Four of these arms, at 90 degrees round the shank of a small anchor, catch rock or dig into sand. They swing up to fold. Datum: the pivot axis, 21 mm from the shank's axis; up is toward the line.

- Crown ear: 7.8 mm thick at the pivot, 8.5 mm radius, with a 6.4 mm hole.
- Pivot: bought countersunk rivet 6 x 24, head 10.4 mm across at 90 degrees; it turns in the ear.
- Open stop: a flat crown face from 12 to 20 mm below the pivot, leaning outward 12 degrees going down. Its plane passes 8.5 mm inward of the pivot, measured square to the plane, so the face lies 6.1 mm inward at its top and 4.4 mm at its foot.
- Open lock: a collar 52 mm in diameter, its lower edge rounded to 2.5 mm, presses down with its underside 9.5 mm up.
- Folded: lies along the 17 mm shank, within 45 mm of its axis. The tip enters a cup with its mouth 101.5 mm up, 40.8 mm wide, narrowing at 30 degrees a side, 13.5 mm deep.
- Loads near the tip: 500 N opening, 100 N closing.
- Salt water. Low cost, no needless weight. 80,000 a year.

The cup sets the reach: the tip ends 114 mm from the pivot, about 1 mm short of the cup's roof when folded. Open, the fluke stands 23 degrees above square to the shank.

The blade is a pointed spoon up to 35 mm wide. Its curve gives depth against bending, with a floor of only about 4.5 mm, and it thickens toward the heel, where the moment is greatest.

The heel is a fork 20 mm wide with a 9 mm slot, which leaves 0.6 mm a side on the ear. A 500 N pull puts about 4.2 kN on the pivot, shared by two 5.5 mm cheeks. Below the pivot, the heel ends in a flat face that meets the crown's. Above it, each cheek has a 45 degree conical seat, so the collar's rounded rim bears on a surface and not on an edge.

Ductile iron, sand cast on its side with one core for fork and hollow, suits 80,000 a year. Both cheeks are drilled 6.1 mm together and countersunk, so the rivet ends flush. Zinc and powder follow.

The model, in FreeCAD:

```python
"""Fluke.

The origin is on the pivot axis, x runs to the tip and z toward the hollow side.
Open, x stands 23 degrees above square to the shank.
PIVOT_Z and COLLAR_Z are heights along the shank from the anchor's lower end.
"""

import FreeCAD as App
import Part
from FreeCAD import Vector
from math import copysign, radians, sqrt, tan

PIVOT_R, PIVOT_Z = 21, 55
STOP_ANGLE = 12  # flare of the faces that the heels bear on
RISE = 23
KNUCKLE_R, HEEL_W, EDGE_R = 8.5, 20, 1.5
FORK_W, FORK_X, CHEEK_R = 9, 18, 1.2
SEAT_ANGLE = 45  # the collar's rim wedges into a cone in each cheek
HEEL = [(-20, HEEL_W / 2, 12.5, 12.3, -15, -17),
        (22, HEEL_W / 2, 8.5, 8.2, -15.5, -17)]
THROAT = [HEEL[-1],
          (26, 11, 7.8, 5.4, -9.2, -11.6),
          (31, 12.7, 7, 2.6, -3.8, -8.1),
          (38, 15, 6, -0.4, -0.8, -6.9)]
BLADE = [THROAT[-1],  # rim and tip stay 4 thick so that the iron fills them
         (50, 17, 4.6, -3, -0.9, -8),
         (62, 17.6, 3.3, -4.2, -2, -8.6),
         (74, 17.2, 3, -4.1, -2.3, -8.4),
         (86, 15.3, 3.8, -2.3, -1.4, -6.6),
         (98, 11.4, 5.8, 1.8, 0.7, -2.8),
         (110, 5.2, 9.3, 8.6, 4.1, 3.4)]
TIP = [BLADE[-1],
       (112, 3.8, 9.9, 9.7, 5, 4.6),
       (113.3, 2.4, 9.9, 10, 5.9, 5.7),
       (113.9, 1, 8.8, 8.9, 7.3, 7.2)]
RIVET_HOLE = 6.1
SINK_D = 10.4
COLLAR_Z, COLLAR_D, RIM_R = 64.5, 52, 2.5

Y_AXIS = Vector(0, 1, 0)


def slope(angle):
    return tan(radians(angle))


def rounded_corner(x, half, end, mid, r):
    """Three points of the round from an arc to the side; r is negative at the lower corner."""
    arc_r = (half**2 + (mid - end)**2) / (2 * (mid - end))  # negative if the arc sags
    arc_centre = Vector(x, 0, mid - arc_r)
    y = half - abs(r)
    reach = arc_r - r
    centre = arc_centre + Vector(0, y, copysign(sqrt(reach**2 - y**2), reach))
    on_arc = arc_centre + (centre - arc_centre) * (arc_r / reach)
    on_side = centre + Vector(0, abs(r), 0)
    outward = (on_arc + on_side) * 0.5 - centre
    outward.normalize()
    return on_arc, centre + outward * abs(r), on_side


def fluke_section(x, half, rim, hollow, edge, back):
    r = min(EDGE_R, 0.4 * (rim - edge))
    top = rounded_corner(x, half, rim, hollow, r)
    low = rounded_corner(x, half, edge, back, -r)
    top_left = [Vector(p.x, -p.y, p.z) for p in top]
    low_left = [Vector(p.x, -p.y, p.z) for p in low]
    outline = [
        Part.Arc(top[0], Vector(x, 0, hollow), top_left[0]),
        Part.Arc(*top_left),
        Part.LineSegment(top_left[2], low_left[2]),
        Part.Arc(low_left[2], low_left[1], low_left[0]),
        Part.Arc(low_left[0], Vector(x, 0, back), low[0]),
        Part.Arc(*low),
        Part.LineSegment(low[2], top[2]),
        Part.Arc(top[2], top[1], top[0]),
    ]
    return Part.Wire([curve.toShape() for curve in outline])


def fluke_loft(rows, ruled=False):
    return Part.makeLoft([fluke_section(*row) for row in rows], True, ruled, False, 8)


def fluke_casting():
    """A pointed spoon on a deep, forked heel."""
    seat = COLLAR_D / 2 - RIM_R + RIM_R * slope(SEAT_ANGLE / 2)  # its radius at the collar's underside
    # Seat for the collar's rim, round the shank's axis when the fluke is open
    cone = Part.makeCone(seat - 6 / slope(SEAT_ANGLE), seat + 6 / slope(SEAT_ANGLE), 12,
                         Vector(-PIVOT_R, 0, COLLAR_Z - PIVOT_Z - 6))
    cone.rotate(Vector(0, 0, 0), Y_AXIS, RISE)
    waste = cone.fuse(Part.makeBox(40, 2 * HEEL_W, 80, Vector(-40, -HEEL_W, -40)))

    # Round knuckle, running into the flat face that stops on the crown
    left, right = Vector(-KNUCKLE_R, -HEEL_W, 0), Vector(KNUCKLE_R, -HEEL_W, 0)
    down = Vector(0, 0, -40)
    profile = Part.Wire([
        Part.Arc(left, Vector(0, -HEEL_W, KNUCKLE_R), right).toShape(),
        Part.makeLine(right, right + down),
        Part.makeLine(right + down, left + down),
        Part.makeLine(left + down, left),
    ])
    knuckle = Part.Face(profile).extrude(Vector(0, 2 * HEEL_W, 0))
    knuckle.rotate(Vector(0, 0, 0), Y_AXIS, RISE - STOP_ANGLE)
    waste = waste.cut(knuckle)

    # Fork, with the edges of its cheeks rounded to clear the ear's root
    fork = Part.makeBox(50, FORK_W, 60, Vector(FORK_X - 50, -FORK_W / 2, -30))
    fork = fork.makeFillet(2, [e for e in fork.Edges if e.BoundBox.ZLength > 1])

    body = fluke_loft(HEEL, ruled=True)
    for rows in (THROAT, BLADE, TIP):
        body = body.fuse(fluke_loft(rows))
    body = body.cut(waste).cut(fork)
    edges = [e for face in body.Faces if face.BoundBox.XMax < 0
             for e in face.Edges if e.CenterOfMass.z < 0]
    return body.makeFillet(CHEEK_R, edges)


r, cheek = RIVET_HOLE / 2, HEEL_W / 2
# Rivet hole, countersunk in both cheeks
half_hole = Part.Face(Part.makePolygon([
    Vector(0, 0, 0),
    Vector(r, 0, 0),
    Vector(r, cheek - SINK_D / 2 + r, 0),
    Vector(SINK_D / 2 + 1, cheek + 1, 0),
    Vector(0, cheek + 1, 0),
    Vector(0, 0, 0),
])).revolve(Vector(0, 0, 0), Y_AXIS, 360)
rivet_hole = half_hole.fuse(half_hole.mirror(Vector(0, 0, 0), Y_AXIS))

result = fluke_casting().cut(rivet_hole)
Part.show(result)
```
